Rear cap for a tilting camera housing on a small drone. Datum: the tilt axis, along y; x to the rear; mm.
- Housing: ABS, open end at x 2.6, outside 19.8 x 14 with 2.2 corners, walls 1.1 thick, tapering inwards by 0.6° towards the front.
- A flat lead, 6 wide, comes from the camera inside and must leave downwards, right at the joint. It is fixed to the camera, which is already in the housing when the cap goes on.
- The cap turns with the housing through 90°. A fixed wall stands 8.8 behind the axis.
- It is handled when the user sets the angle; otherwise unloaded.
- 300,000 a year, in the housing's colour.

The lead is already in place when the cap goes on. So the cap has an open notch at its lower edge, 6.6 mm across, and closes over the lead from behind. Glue then fixes both at once.

The rear face is a barrel curve that runs from the housing's edges to 6.6 mm behind the axis. Its furthest corners turn on a radius of 7.5 mm, so the cap clears the wall at every angle, by more than 1 mm.

A spigot, 0.8 mm deep, enters the housing with 0.05 mm of play on each side. It lines up the outer faces and gives the glue a second surface. The inside is hollowed to follow the curve, which keeps the back to 1.1 mm and gives the lead room to bend. The two end walls stay 2.2 mm thick, because the core has to draw out through the spigot. They can still sink a little, so each has its own gate: the rim between them is only about 1.5 mm thick, and would set before a far end wall was packed. The two flows meet in a faint line down the middle of the back, which only a finger loads.

ABS matches the housing and bonds well to it. The cap is moulded in a plain two-part tool.

The model, in build123d:

```python
"""Camera back."""

import math
from build123d import *

WALL = 1.1
DRAFT, RIB_DRAFT = 1.0, 0.6
RIB = 1.0
SEAM = 0.1
CAMERA_W = 19.8
CAMERA_H = 14
CAMERA_R = 2.2
CAMERA_RIM = 2.6
CAMERA_BACK = 6.6
FLEX_W = 6


def tan(degrees):
    return math.tan(math.radians(degrees))


def inset(points, by):
    """An anticlockwise outline with all its sides moved inward."""
    moved = []
    for a, b, c in zip(points[-1:] + points, points, points[1:] + points[:1]):
        u, v = (Vector(b) - Vector(a)).normalized(), (Vector(c) - Vector(b)).normalized()
        shift = Vector(-u.Y - v.Y, u.X + v.X) * (by / (1 + u.dot(v)))
        moved.append((b[0] + shift.X, b[1] + shift.Y))
    return moved


def tapered(low, z0, high, z1):
    return Solid.make_loft([Wire.make_polygon([(x, y, z) for x, y in points]) for points, z in ((low, z0), (high, z1))], ruled=True)


def prism(points, z0, z1, draft=0):
    """The outline at z0, narrowing by the draft on its way to z1."""
    return tapered(points, z0, inset(points, abs(z1 - z0) * tan(draft)), z1)


def slab(xs, ys, z0, z1, draft=0):
    (x0, x1), (y0, y1) = sorted(xs), sorted(ys)
    return prism([(x0, y0), (x1, y0), (x1, y1), (x0, y1)], z0, z1, draft)


def about(middle, size):
    return middle - size / 2, middle + size / 2


def camera_box(x0, x1, by=0):
    """The housing's rounded section, drafted toward the lens."""
    with BuildPart() as box:
        for x in (x0, x1):
            less = 2 * (by + (CAMERA_RIM - x) * tan(RIB_DRAFT))
            with BuildSketch(Plane.YZ.offset(x)):
                RectangleRounded(CAMERA_W - less, CAMERA_H - less, CAMERA_R - less / 2)
        loft(ruled=True)
    return box.part


def camera_barrel(by=0):
    with BuildPart() as barrel:
        with BuildSketch(Plane.XZ):
            with BuildLine():
                arc = ThreePointArc((CAMERA_RIM, -CAMERA_H / 2), (CAMERA_BACK, 0), (CAMERA_RIM, CAMERA_H / 2), mode=Mode.PRIVATE)
            with Locations((CAMERA_BACK - arc.radius, 0)):
                Circle(arc.radius - by)
        extrude(amount=CAMERA_W, both=True)
    return barrel.part


with BuildPart() as back:
    with BuildSketch(Plane.YZ.offset(CAMERA_RIM)):
        RectangleRounded(CAMERA_W, CAMERA_H - 0.2, CAMERA_R)
    extrude(amount=CAMERA_BACK, taper=DRAFT)
    add(camera_barrel(), mode=Mode.INTERSECT)
    add(camera_box(CAMERA_RIM - 0.8, CAMERA_RIM, WALL + SEAM / 2))  # spigot
    with BuildSketch(Plane.YZ, mode=Mode.PRIVATE) as room:
        RectangleRounded(CAMERA_W - 4 * WALL, CAMERA_H - 4 * WALL, 0.8)
    add(extrude(room.sketch, CAMERA_BACK, taper=RIB_DRAFT, mode=Mode.PRIVATE) & camera_barrel(WALL), mode=Mode.SUBTRACT)
    add(slab((0, CAMERA_RIM + RIB), about(0, FLEX_W + 0.6), -CAMERA_H, 0), mode=Mode.SUBTRACT)  # notch for the flex lead, which is glued in with the back

result = back.part
```
